Design the body of an aseptic coupling half. An identical half, turned over about x, is pushed on by hand and stays for good, faces 0.5 mm apart. Datum: centre of the face, z towards the twin.

- Tube at −z: 9.5 × 6.35 mm, soft, 1 bar, at least 4 mm clear.
- Ring gasket: 2.1 mm high, 5.0 mm bore, standing 0.6 mm proud. Its skirt is 8.5 to 11.4 mm across and 2 mm long.
- A film, heat sealed to the face round the gasket on a land 3 mm wide.
- A cover with two 2.2 mm pins on an axis at x −17.5, z −3, each standing out of the cover's side from y 10.3 to 13.4. They have flats 1.5 mm apart. Swung open by 184°, the flats lie along x and the cover must pull out towards −x, but not before.
- The cover's hook: 4 mm wide at y 2.6, tip at x 20.8, z −11.4.

60,000 a year, gamma irradiated.

Because the twin is identical, each half carries both sides of the lock. On +y a curved latch wall with a window stands towards the twin. On −y there is a catch inside a shroud. Each latch rides over the other's catch and drops about 0.85 mm behind it. A 4 mm key enters a 4.2 mm notch in the twin and stops sideways slip.

The body is injection-moulded polycarbonate, stiff enough to hold the 0.5 mm gap. It is cored out to walls of about 1.6 mm, except under the film's land, where a ring 3 mm thick remains. That ring cools last and may sink, so the land's flatness must be checked on the first mouldings.

The gasket's skirt presses into a groove between 8.6 and 11 mm. The film's land runs from there to 17 mm, the 3 mm asked.

The barb's crest is 7.8 mm and stretches the tube by 23%. Its bore is 4.5 mm at the narrowest.

Two ears hold the pins in 2.4 mm holes. Their gates are 1.7 mm high, so a pin leaves only with its flats in line, past a nib that nips it by 0.2 mm. A slot in a 2 mm tongue takes the hook.

The part in build123d (millimetres):

```python
"""Connector body. z = 0 is the back of its plate; the brief's datum, the face, lies at z = 10.5."""

from math import radians, tan
from build123d import *

DRAFT = 0.6
SLOPE = tan(radians(DRAFT))
UP, DOWN = (Align.CENTER, Align.CENTER, Align.MIN), (Align.CENTER, Align.CENTER, Align.MAX)
BARB = (7, 7.8, 6.2, 15.5)
BARB_BORE = 4.6
BARB_CREST = 0.6  # of the length
PLATE_T, FACE_Z, BODY_R, BODY_WALL = 2, 10.5, 14, 1.6
BODY_X, BODY_W, TONGUE_X, SIDE_Y = 16, 17, 22.3, 11.5
LAND_D = 17
GASKET_D = 11
GASKET_SEAT_D = 8.6
GASKET_H = 2.1
GASKET_PROUD = 0.6
FACE_GAP = 0.5
GASKET_Z, GASKET_BORE = FACE_Z + GASKET_PROUD - GASKET_H, BARB_BORE + 0.4
LATCH_R, LATCH_ARC, LATCH_H, LATCH_WINDOW, LATCH_BAR_Z = (14.8, 16.8), 84, 19, 14, 13.8
SHROUD_R, SHROUD_W, SHROUD_H, SHROUD_Y = (18.6, 20.4), 27.6, 21, 12.5
CATCH_R, CATCH_W, LEAD_IN = 15.8, 10, 1.4
KEY_Y, KEY_W, KEY_H, KEY_PLAY = 3.8, 4, 2.4, 0.2
CATCH_Z = 2 * FACE_Z + FACE_GAP - LATCH_BAR_Z
HINGE_X, HINGE_Z, PIN_D, PIN_END, PIN_PLAY = -17.5, 7.5, 2.2, 13.4, 0.2
PIN_FLATS, GATE_NIP, GATE_L, JAW_SLIT = 1.5, 0.2, 2.9, (3.5, 1)
EAR_X, EAR_Y, EAR_T, EAR_R, STOP_X = -21.5, 10.6, 2, 2.5, -13
HOOK_X = 20.2
HOOK_Y = 2.6
HOOK_W = 4
HOOK_FACE_Z = 0.5


def outline(corners):
    """A face from corners (x, y) or (x, y, radius)."""
    with BuildLine() as rim:
        FilletPolyline([c[:2] for c in corners], radius=[c[2] if len(c) > 2 else 0 for c in corners], close=True)
    face = Face(rim.wire())
    return face if face.normal_at().Z > 0 else -face


def drafted(plan, z0, z1):
    """The plan at z0, drawn to z1 and narrowing by the draft."""
    with BuildPart() as part:
        extrude(Pos(Z=z0) * plan, abs(z1 - z0), dir=(0, 0, z1 - z0))
        draft([f for f in part.faces() if abs(f.normal_at().Z) < 0.01], Plane((0, 0, z0), z_dir=(0, 0, z1 - z0)), DRAFT)
    return part.part


def turned(corners, arc=360):
    """A solid round z from corners (r, z) or (r, z, radius)."""
    with BuildPart() as part:
        with BuildSketch(Plane.XZ):
            add(outline(corners))
        revolve(revolution_arc=arc)
    return part.part


def barb_corners(barb):
    shank, crest, tip, length = barb
    return [(crest / 2, 0), (shank / 2, 0.2 * length), (shank / 2, BARB_CREST * length), (crest / 2, BARB_CREST * length), (tip / 2, length)]


def make_barb(barb):
    return turned([(0, 0), *barb_corners(barb), (0, barb[3])])


def arc_wall(radii, width, side, start=SIDE_Y - 0.5):
    """Plan of a curved wall on the latch's side (1) or the shroud's (-1)."""
    with BuildSketch() as plan:
        Circle(radii[1])
        Circle(radii[0], mode=Mode.SUBTRACT)
        with Locations((0, side * (start + radii[1]))):
            Rectangle(width, 2 * radii[1], mode=Mode.INTERSECT)
    return plan.face()


def latch_end(r, beside=0):
    """A point on the latch's radial end, or so far beside it."""
    at = Vector(beside, r).rotate(Axis.Z, -LATCH_ARC / 2)
    return at.X, at.Y


def body_plan(inset=0):
    with BuildSketch() as plan:
        Circle(BODY_R - inset)
        with Locations(((STOP_X + BODY_X) / 2, 0)):
            Rectangle(BODY_X - STOP_X - 2 * inset, BODY_W - 2 * inset)
    return plan.face()


def back_plate():
    """It carries the latch and the shroud, and ends in the tongue for the cover's hook."""
    edge = [(STOP_X + 0.5, SIDE_Y, 0), (-10.9, SIDE_Y + 1, 0), (10.9, SIDE_Y + 1, 0), (TONGUE_X, BODY_W / 2, 3)]
    with BuildSketch() as plan:
        add(arc_wall((BODY_R - 1, LATCH_R[0] + 0.5), SHROUD_W, 1))
        add(arc_wall((BODY_R - 1, SHROUD_R[0] + 0.5), SHROUD_W - 0.4, -1))
        add(outline(edge + [(x, -y, r) for x, y, r in reversed(edge)]))
        Circle(BODY_R - 0.5)
    return plan.face()


def body_latch():
    x, y = latch_end(2 * LATCH_R[1])
    with BuildPart() as latch:
        add(drafted((arc_wall(LATCH_R, SHROUD_W, 1, 0) & outline([(0, 0), (x, y), (-x, y)])).face(), 0, LATCH_H))
        chamfer(latch.edges().group_by(Axis.Z)[-1].sort_by(SortBy.LENGTH)[:2], LEAD_IN)
        with Locations((0, 0, LATCH_H)):  # ramp that rides over the other half's catch
            Cone(LATCH_R[0], CATCH_R, 3, align=DOWN, mode=Mode.SUBTRACT)
    return latch.part


def body_shroud():
    """Two webs tie it to the body and centre the other half's latch; its ends turn in, and one bears on that half's ear."""
    x, y = SHROUD_W / 2, SHROUD_Y
    lip = [(x - BODY_WALL, y), (x, y), (x, y + 2), (x - BODY_WALL, y + 2)]
    web = [latch_end(BODY_R - 0.5), latch_end(SHROUD_R[0] + 0.3), (x - 0.5, y + 0.3), latch_end(BODY_R - 0.5, BODY_WALL)]
    with BuildSketch() as plan:
        add(outline([(u, -v) for u, v in lip]))
        mirror(about=Plane.YZ)
        add(arc_wall(SHROUD_R, SHROUD_W, -1, y + 1))
    with BuildPart() as shroud:
        add(drafted(outline([(u, -v) for u, v in web]), 0, FACE_Z))
        mirror(about=Plane.YZ)
        add(drafted(plan.face(), 0, SHROUD_H))
        with BuildSketch(Plane.YZ):
            add(outline([(-y, SHROUD_H - 3), (-y, SHROUD_H), (-y - LEAD_IN - 0.2, SHROUD_H)]))
        extrude(amount=SHROUD_W, both=True, mode=Mode.SUBTRACT)
    return shroud.part


def body_windows():
    """The latch's window, and the slot behind the catch."""
    return [drafted(arc_wall((BODY_R - 0.3, r), width, side), 0, top)
            for side, width, r, top in ((1, LATCH_WINDOW, LATCH_R[1] + 1, LATCH_BAR_Z), (-1, CATCH_W + 1, CATCH_R + 0.4, CATCH_Z))]


def pin_slots():
    """The flats of the cover's pins line up with these gates once the cover is swung open by 184 degrees, and snap past a nib on each slit upper jaw."""
    half = (PIN_FLATS + PIN_PLAY) / 2
    with BuildPart() as slots:
        with BuildSketch(Plane.XZ):
            with Locations((HINGE_X, HINGE_Z)):
                Circle((PIN_D + PIN_PLAY) / 2)
                SlotOverall(*JAW_SLIT, align=(Align.MIN, Align.CENTER))
                add(outline([(0, half), (-1.3, half), (-GATE_L, PIN_FLATS - GATE_NIP - half), (-4.5, 1.5), (-4.5, -1.5), (-3.3, -half), (0, -half)]))
        extrude(amount=4 * PIN_END, both=True)
    return slots.part


def body_bore():
    return turned([(0, -BARB[3]), (BARB_BORE / 2 - 0.05, -BARB[3]), (GASKET_BORE / 2, GASKET_Z), (GASKET_SEAT_D / 2, GASKET_Z),
                   (GASKET_SEAT_D / 2 + 0.08, PLATE_T), (GASKET_D / 2 - 0.1, PLATE_T), (GASKET_D / 2, FACE_Z), (0, FACE_Z)])


with BuildPart() as body:
    add(drafted(body_plan(), 0, FACE_Z))
    add(drafted(body_plan(BODY_WALL), FACE_Z, PLATE_T), mode=Mode.SUBTRACT)  # cored out round the film's land
    Cone(LAND_D / 2 + FACE_Z * SLOPE, LAND_D / 2, FACE_Z, align=UP)
    extrude(back_plate(), PLATE_T)
    add([body_latch(), body_shroud()])
    with BuildPart():  # the other half's latch rides up this catch and drops behind it
        add(turned([(BODY_R - 1, CATCH_Z), (CATCH_R, CATCH_Z), (CATCH_R, CATCH_Z + 0.4), (BODY_R + 0.5, FACE_Z), (BODY_R - 1, FACE_Z)]))
        with Locations((0, -CATCH_R, CATCH_Z)):
            Box(CATCH_W, CATCH_R, FACE_Z, mode=Mode.INTERSECT)
    ear = [(STOP_X + 0.1, 7), (STOP_X + 0.1, EAR_Y), (EAR_X, EAR_Y), (EAR_X, EAR_Y + EAR_T), (STOP_X + 0.3, EAR_Y + EAR_T), (-9.7, 9.3), (-11, 7)]
    for side in (1, -1):  # the ears' slanted roots leave the latch free to bend
        add(drafted(outline([(x, side * y) for x, y in ear]), 0, FACE_Z))
    fillet(body.edges().filter_by(Axis.Y).group_by(Axis.X)[0], EAR_R)
    with BuildPart() as key:  # it enters the other half's notch, so that the latches can't slip off sideways
        with Locations((BODY_X - BODY_WALL / 2 - 0.05, KEY_Y, FACE_Z)):
            Box(BODY_WALL - 0.2, KEY_W, KEY_H, align=UP)
        chamfer(key.edges().filter_by(Axis.X).group_by(Axis.Z)[-1], 0.8)
    with Locations((BODY_X, -KEY_Y, FACE_Z)):
        Box(3 * BODY_WALL, KEY_W + KEY_PLAY, KEY_H, align=DOWN, mode=Mode.SUBTRACT)
    with BuildSketch(Plane.XZ.offset(-HOOK_Y)):  # slot for the cover's hook
        with Locations((HOOK_X, 0)):
            add(outline([(-2.3, 0), (0.3, 0), (0.07, HOOK_FACE_Z), (1, PLATE_T), (-2.4, PLATE_T)]))
    extrude(amount=HOOK_W / 2 + 0.6, both=True, mode=Mode.SUBTRACT)
    with BuildSketch(Plane.XZ):  # the cover's pull tab dips over the tongue's tip as its hook gives
        add(outline([(HOOK_X, PLATE_T), (TONGUE_X, PLATE_T - 0.3), (TONGUE_X, PLATE_T)]))
    extrude(amount=BODY_W, both=True, mode=Mode.SUBTRACT)
    with Locations(Rot(X=180)):
        add(make_barb(BARB))
    add([*body_windows(), pin_slots(), body_bore()], mode=Mode.SUBTRACT)

result = body.part
```
